A round hood covers a servo motor on top of a robot's head plate, and must lift off for service and seal again. This part is the hood's foot. The hood's wall is a tube of 120 mm outside diameter and 2 mm wall, standing on the same axis. The plate below is ground flat and has four M5 threads, 7.5 mm deep, on a 132 mm circle. The nearest screw head on the plate leaves room for 145 mm of diameter. The seal has to hold to IP67; loads are only the hood's own weight and handling. Condensation is likely. Plan for 50 a year.

Between the tube and the neighbouring screw head there are only 12.5 mm to work in, so the ring goes out to 144 mm. M5 cap heads, 8.5 across on the 132 mm circle, then clear the tube by 1.75 mm.

The seal lies in the underside, inside the screws, so their holes need no sealing: a groove 2.6 wide and 1.6 deep, 121 mm in mean diameter, for an O-ring of 2 mm cord against the ground plate.

The tube stands in a 120.4 mm seat, 3 deep, which centres it for welding. With the ring 8 thick, 3.4 mm of steel remain between that seat and the groove. The bore is 116 mm, flush with the tube's inside.

It is stainless 316, so it can be welded to a stainless hood and won't rust from condensation. It is turned and parted off hollow bar, which wastes little, and the groove and holes are milled.

The model, in CadQuery:

```python
"""Hood flange."""

import cadquery as cq

LEAD = 0.5  # lead-in chamfer
WELD_GAP = 0.2  # all round the tube in its seat, so twice this on diameter
CLEAR = {3: 3.4, 4: 4.5, 5: 5.5, 6: 6.6, 8: 9}
GROOVE_W = 2.6
GROOVE_DEPTH = 1.6
HOOD_D = 120
HOOD_WALL = 2
HOOD_FLANGE_D = 144
HOOD_FLANGE_T = 8
HOOD_SEAT_DEPTH = 3
HOOD_PCD = 132
HOOD_SEAL_D = 121


def ring(bore, outside, z0, z1):
    return cq.Workplane("XY", origin=(0, 0, z0)).circle(outside / 2).circle(bore / 2).extrude(z1 - z0)


def hood_flange_section():
    """Half the section of the turned flange, as (radius, z)."""
    seat, bore = HOOD_FLANGE_T - HOOD_SEAT_DEPTH, HOOD_D / 2 - HOOD_WALL
    rim, seat_r = HOOD_FLANGE_D / 2, HOOD_D / 2 + WELD_GAP
    return cq.Workplane("XZ").polyline([
        (bore, 0),
        (rim - LEAD, 0), (rim, LEAD),
        (rim, HOOD_FLANGE_T - LEAD), (rim - LEAD, HOOD_FLANGE_T),
        (seat_r + 0.3, HOOD_FLANGE_T), (seat_r, HOOD_FLANGE_T - 0.3),
        (seat_r, seat), (bore, seat),
    ]).close()


flange = (
    hood_flange_section()
    .revolve(360, (0, 0, 0), (0, 1, 0))
    .cut(ring(HOOD_SEAL_D - GROOVE_W, HOOD_SEAL_D + GROOVE_W, 0, GROOVE_DEPTH))
    .faces(">Z").workplane(origin=(0, 0, HOOD_FLANGE_T))
    .polarArray(HOOD_PCD / 2, 0, 360, 4)
    .hole(CLEAR[5])
)

result = flange
```
